- Four to a vehicle, 1,200 a year.
- It stands between a vehicle's deck and a corner post of the light cage that carries roof and doors.
- Datum: the inner of two M6 threads in the beam under the deck; distances run outward across the vehicle.
- Second thread: at 35.
- Post: 30 mm square aluminium tube, standing upright, its centre at 72.
- The body's skin begins at 87; nothing may pass it.
- Deck: flat aluminium sheet, 3 mm thick, on top of the beam.
- Load: in a hard corner the post tips outward with 45 N·m.
- The cage must lift off for repair.
- Dry bay, some condensation.

The post stands outside both screws, so the foot works as a short lever. When the post tips outward it turns about the outer edge, and the screw 52 mm away holds 45,000 / 52 = 865 N. At the post's inner face, 22 mm from that screw, the plate bends with 19 N·m. A post that tips inward bends its foot more easily, and so leaves most of the load to the one opposite.

A 40 mm wide plate of 6 mm sees 79 MPa. At 4 mm it would see 178 MPa, too much for 6061 beside a weld.

The outline is a plain rectangle, 40 x 102 mm with 4 mm corners. It leaves 5 mm beside the post on each side for the weld, 15 mm behind the inner screw, and ends flush with the post at the skin. Both holes are 9 mm, which gives an M6 screw 1.5 mm each way. Four posts welded into a cage 2 m long can easily stand 1 mm off, and the usual 6.6 mm, with only 0.3 mm each way, could miss the threads by 0.7 mm. A washer of 18 mm, 1.6 mm thick, goes under each screw head, which at 10 mm would barely cover the hole. Laser cutting does all of it in one step, and aluminium welds to the aluminium post.

The screws pass through the deck too, and the two beams under it are also welded 2 m apart. The deck's designer is therefore asked to open its holes for these screws from 6.6 to 8 mm, which gives 1 mm each way.

The part in build123d (millimetres):

```python
"""Cage foot.

y runs outward from the vehicle's middle, so the brief's datum, the inner thread, lies at y = 345; z = 0 is the underside, on the deck.
"""

from build123d import *

ADD = Mode.ADD
CUT = Mode.SUBTRACT
WALL = 3
LAND_Y = 435


def across(axis, at=0.0):
    """The plane square to an axis: sketches on it read (y, z), (x, z) or (x, y)."""
    return {"x": Plane.YZ.offset(at), "y": Plane.XZ.offset(-at), "z": Plane.XY.offset(at)}[axis]


def prism(sketch, axis, start, end, mode=ADD):
    """Extrudes a sketch along an axis."""
    way = Vector(*(float(axis == a) for a in "xyz"))
    extrude(across(axis, start) * sketch, amount=abs(end - start), dir=way * (1 if end > start else -1), mode=mode)


def discs(d, spots=((0, 0),)):
    with BuildSketch() as s:
        with Locations(*spots):
            Circle(d / 2)
    return s.sketch


def holes(d, axis, start, end, spots=((0, 0),)):
    prism(discs(d, spots), axis, start, end, CUT)


def shape(*corners, r=0):
    """A polygon; a third number on a corner is its radius, r that of the others."""
    if sum(a[0] * b[1] - b[0] * a[1] for a, b in zip(corners, corners[1:] + corners[:1])) < 0:
        corners = corners[::-1]
    with BuildSketch() as s:
        Polygon(*[c[:2] for c in corners], align=None)
        for c in corners:
            if radius := (c[2] if len(c) > 2 else r):
                fillet(s.vertices().sort_by_distance((*c[:2], 0))[0], radius)
    return s.sketch


def rect(u0, u1, v0, v1, r=0, grow=0):
    (u0, u1), (v0, v1) = sorted((u0, u1)), sorted((v0, v1))
    return shape((u0 - grow, v0 - grow), (u1 + grow, v0 - grow), (u1 + grow, v1 + grow), (u0 - grow, v1 + grow), r=r and r + grow)


CAGE_BOLT_Y = (345, 380)


def plate(outline, t, *drilled, openings=()):
    """Flat sheet on z = 0; each of drilled is a diameter and its places."""
    with BuildPart() as p:
        prism(outline, "z", 0, t)
        for opening in openings:
            prism(opening, "z", 0, t, CUT)
        for d, spots in drilled:
            holes(d, "z", 0, t, spots)
    return p.part


FOOT_T = 6
CAGE_Y = LAND_Y - WALL

# The holes give M6 screws 1.5 each way, for the error of the welded cage; washers of 18 cover them
result = plate(rect(-20, 20, CAGE_BOLT_Y[0] - 15, CAGE_Y, 4), FOOT_T, (9, [(0, y) for y in CAGE_BOLT_Y]))
```
